- Guides a carbon brush onto a motor's commutator and carries its current.
- Datum: the motor's axis; r is measured outward along the brush.
- Brush: 6.5 x 5 mm, 10 long when new and about 6.35 when worn out. It must slide freely all its life.
- Commutator: r = 11, turning at up to 10,000 rpm.
- A terminal disc, 10 mm across, presses on the guide's outer end at r = 27.5.
- A phenolic holder is moulded round the guide from r = 17 to 27.2. The guide must not pull out of it.
- A solder tag joins it just inside r = 17.
- Current: 1 A, and about 17 A for moments in a stall.
- Needed: 40,000 a year, two in each motor.

Brass C260 conducts, solders well and is sold as drawn rectangular tube, so the guide only needs sawing to length and one cross hole.

The tube is 7.94 x 6.35 mm with 0.6 mm walls. Inside, that leaves the brush 0.24 mm of play one way and 0.15 mm the other. A length of 15 mm ends the guide at r = 12.5, which is 1.5 mm off the commutator. A worn brush still has 4.8 mm inside it.

A 2.5 mm hole through both broad walls, 5 mm from the outer end, lets the resin key in, so the guide can't pull out. At that hole 12.7 mm² of brass remains. A stall of 17 A is then 1.3 A/mm², which is harmless.

The part in CadQuery (millimetres):

```python
"""Brush guide. z = 0 is its outer end, at r = 27.5, and z points outward along r."""

import cadquery as cq

GUIDE_W, GUIDE_H, GUIDE_WALL, GUIDE_L = 6.35, 7.938, 0.6, 15
PEG_D = 2.5
PEG_AT = -5

guide = (
    cq.Workplane("XY")
    .rect(GUIDE_H, GUIDE_W)
    .rect(GUIDE_H - 2 * GUIDE_WALL, GUIDE_W - 2 * GUIDE_WALL)
    .extrude(-GUIDE_L)
)
peg_hole = (
    cq.Workplane("XZ", origin=(0, 0, PEG_AT))
    .circle(PEG_D / 2)
    .extrude(GUIDE_W, both=True)
)

result = guide.cut(peg_hole)
```
